Two of these stiffen the 5 mm deck of a delivery robot, whose tray uprights stand well beyond the posts that support it. They lie fore and aft on the deck, and 2,000 are made a year.

Distances run from the robot's middle:
- M8 bolts pass down into the posts, 45 mm ahead and 165 mm behind.
- The deck has 5.5 mm holes for M5 screws from below, 90, 150 and 210 mm ahead and 210 mm behind.
- A plastic cover rests on top, its underside 25 mm above the deck. Its M4 screws are 110 mm ahead and behind.
- The uprights' faces are 224 mm ahead and behind.
- Cable plugs lie 18 mm inboard of the centre line.

Each carries 150 N, applied 191 mm ahead of the front bolt, and 35 N m more when someone pushes the robot. Under the steady load, sag at the front should stay below 0.5 mm.

The cover fixes the height at 25 mm, and 25 mm square bar in 6061-T6 gives it without machining a face. Sawn to 440 mm, the bar leaves 4 mm to each upright.

The worst section is at the front bolt, where a 9 mm hole leaves 16 mm of width. The moment is 150 × 191 + 35,000 = 63,700 N mm and the modulus 16 × 25² / 6 = 1,667 mm³. That makes 38 MPa, far below what the alloy stands. Under the steady 150 N the front end sags about 0.33 mm, even if the posts let the bar tilt.

Four M5 threads enter from below and two M4 threads from above, each 14 mm deep. Their tap drills go right through, so chips fall out and no drilling depth has to be held. All holes lie on the bar's centre line, so one drilling jig serves and the same piece fits left and right.

CAD program (CadQuery, mm):

```python
"""Deck rail."""

import cadquery as cq

CLEAR = {3: 3.4, 4: 4.5, 5: 5.5, 6: 6.6, 8: 9}  # clearance holes by thread
RAIL_SIZE = 25
RAIL_L = 440
RAIL_THREAD = 14
DECK_POST_Y, RAIL_SCREW_Y, DECK_COVER_Y = (-45, 165), (-210, -150, -90, 210), (-110, 110)

posts, screws, covers = ([(0, y) for y in ys] for ys in (DECK_POST_Y, RAIL_SCREW_Y, DECK_COVER_Y))

rail = (
    cq.Workplane("XY")
    .box(RAIL_SIZE, RAIL_L, RAIL_SIZE, centered=(True, True, False))
    # the tap drills go right through
    .pushPoints(screws).circle(4.2 / 2).cutBlind(RAIL_SIZE)
    .pushPoints(covers).circle(3.3 / 2).cutBlind(RAIL_SIZE)
    .pushPoints(posts).circle(CLEAR[8] / 2).cutBlind(RAIL_SIZE)
    .pushPoints(screws).circle(5 / 2).cutBlind(RAIL_THREAD)
    .copyWorkplane(cq.Workplane("XY", origin=(0, 0, RAIL_SIZE)))
    .pushPoints(covers).circle(4 / 2).cutBlind(-RAIL_THREAD)
)

result = rail
```
